Inside a crawler's camera lift, a gearmotor turns a worm. This bracket hangs from the housing's flat aluminium roof, holds the motor and supports the near end of the worm.

Measure from the motor's front face and the worm's axis:
- Roof 19.1 mm above the axis, solid enough for holes 10 mm deep. A slot 15 mm wide in its middle begins 10 mm in front of the motor's face.
- Side walls 19.5 mm either side of the axis; other parts begin 18.9 mm below it, or 16.9 mm below it from 10 mm behind the motor's face backward.
- Motor 32 mm in diameter, boss 16 x 2 mm, four M3 threads on a 26 mm circle.
- The worm's 14 mm neck turns in a bronze bush 18 mm outside and 8 mm long. A thrust washer of 26 mm bears on the bracket 10 mm in front of the motor.
- The worm can push toward the motor with 1,380 N, and then also presses its bush down, away from the roof, with 480 N. The bracket must not shift, or the gear mesh is lost.
- Dry gas and grease; 200 a year.

The 1,380 N thrust acts 19.1 mm below the roof, so it tries both to slide the bracket and to tip it by 26.4 N m. Two 4 mm dowels in the top face stop the sliding, at 690 N each, or 55 MPa in shear.

Against tipping, a saddle runs 16 mm back over the motor. The bracket then pivots on the saddle's far edge, 21 mm from the two M3 screws. The 480 N on the bush, 22 mm from that edge, adds 10.6 N m, and each screw feels 37 / 0.021 / 2 = 880 N. Without the saddle the arm would be 5 mm and the pull 2,930 N.

It is milled from 6061: a block 38 wide, 34 high and 10 thick, plus the saddle, hollowed to clear the motor by 0.3 mm. The screws pass up through the whole height, so they go in from below. One axis carries the 16.1 mm pilot for the motor's boss and the 18 mm bush seat. The motor's screws are countersunk on the worm's side, to leave the washer a flat face.

The model, in FreeCAD:

```python
"""Lift motor bracket."""

import math

import FreeCAD as App
import Part
from FreeCAD import Vector

SCREWS = {1.6: (0.35, 1.8, 3, 1.5), 2: (0.4, 2.4, 3.8, 1.5), 2.5: (0.45, 2.9, 4.5, 2), 3: (0.5, 3.4, 5.5, 2.5),
          4: (0.7, 4.5, 7, 3), 5: (0.8, 5.5, 8.5, 4), 6: (1, 6.6, 10, 5), 8: (1.25, 9, 13, 6), 10: (1.5, 11, 16, 8)}
PRESS = 0.02
DOWEL = (4, 10)
LIFT_MOTOR = (32, 40, 42, 10, 16, 2, 8, 20, 26, 3)
UPPER_Z = 76
WELL_ROOF = 57
SHAFT_BUSH = (14, 18, 8)
LIFT_WORM = (2, 26, 24, 30)  # module, wheel teeth, worm pitch diameter, thread length
LIFT_MOTOR_Y = 92
BLOCK_X = 19
BLOCK_Z = 23
BLOCK_SCREW_X = 16
BRACKET_T = 10
BRACKET_DOWEL_X = 4.5
WORM_BUSH = SHAFT_BUSH
SADDLE_L = 16
MINUS_Y = Vector(0, -1, 0)
MINUS_Z = Vector(0, 0, -1)


def ring_of(radius, count, start=0):
    angles = [math.radians(start + 360 * k / count) for k in range(count)]
    return [(radius * math.cos(a), radius * math.sin(a)) for a in angles]


def bore(shape, places, way, d, depth, lead=0):
    for p in places:
        shape = shape.cut(Part.makeCylinder(d / 2, depth, p, way))
        if lead:
            shape = shape.cut(Part.makeCone(d / 2 + lead, d / 2, lead, p, way))
    return shape


def reamed(shape, places, way, d, depth):
    """Blind holes for pins, with the drill half a millimetre deeper."""
    shape = bore(shape, places, way, d, depth)
    return bore(shape, places, way, d - 0.2, depth + 0.5)


def countersunk(shape, places, way, m, depth):
    """For ISO 10642 heads."""
    shape = bore(shape, places, way, SCREWS[m][1], depth)
    for p in places:
        shape = shape.cut(Part.makeCone(1.12 * m, m / 2, 0.62 * m, p, way))
    return shape


def lead_angle(worm):
    return math.degrees(math.asin(worm[0] / worm[2]))


def worm_centres(worm):
    return (worm[0] * worm[1] / math.cos(math.radians(lead_angle(worm))) + worm[2]) / 2


def pilot_and_screws(shape, z, motor, depth):
    """The bore for a gearmotor's boss and the holes for its screws."""
    shape = bore(shape, [Vector(0, 0, z)], MINUS_Z, motor[4] + 0.1, depth)
    screws = [Vector(x, y, z) for x, y in ring_of(motor[8] / 2, 4, 45)]
    return countersunk(shape, screws, MINUS_Z, motor[9], depth)


WORM_Z = UPPER_Z - worm_centres(LIFT_WORM)
BRACKET_SCREW_Y = LIFT_MOTOR_Y + BRACKET_T / 2
BRACKET_DOWELS = [(s * BRACKET_DOWEL_X, BRACKET_SCREW_Y) for s in (1, -1)]


def worm_block(thickness, screw_z):
    """A block that hangs from the well's roof; the worm's axis is its z."""
    block = Part.makeBox(2 * BLOCK_X, WELL_ROOF - BLOCK_Z, thickness, Vector(-BLOCK_X, BLOCK_Z - WORM_Z, 0))
    screws = [Vector(s * BLOCK_SCREW_X, WELL_ROOF - WORM_Z, screw_z) for s in (1, -1)]
    return bore(block, screws, MINUS_Y, SCREWS[3][1], WELL_ROOF - BLOCK_Z)


def make_lift_motor_bracket():
    """Its dowels take the worm's thrust when the camera is pushed up."""
    roof = WELL_ROOF - WORM_Z
    saddle = Part.makeBox(2 * BLOCK_X, roof - 6, SADDLE_L, Vector(-BLOCK_X, 6, -SADDLE_L))
    saddle = saddle.cut(Part.makeCylinder(LIFT_MOTOR[0] / 2 + 0.3, SADDLE_L, Vector(0, 0, -SADDLE_L)))
    bracket = worm_block(BRACKET_T, BRACKET_T / 2).fuse(saddle).removeSplitter()

    bracket = pilot_and_screws(bracket, BRACKET_T, LIFT_MOTOR, BRACKET_T)
    bracket = bore(bracket, [Vector(0, 0, BRACKET_T)], MINUS_Z, WORM_BUSH[1], WORM_BUSH[2], 0.2)
    dowels = [Vector(x, roof, y - LIFT_MOTOR_Y) for x, y in BRACKET_DOWELS]
    bracket = reamed(bracket, dowels, MINUS_Y, DOWEL[0] - PRESS, DOWEL[1] / 2)
    return bracket.removeSplitter()


result = make_lift_motor_bracket()
Part.show(result)
```
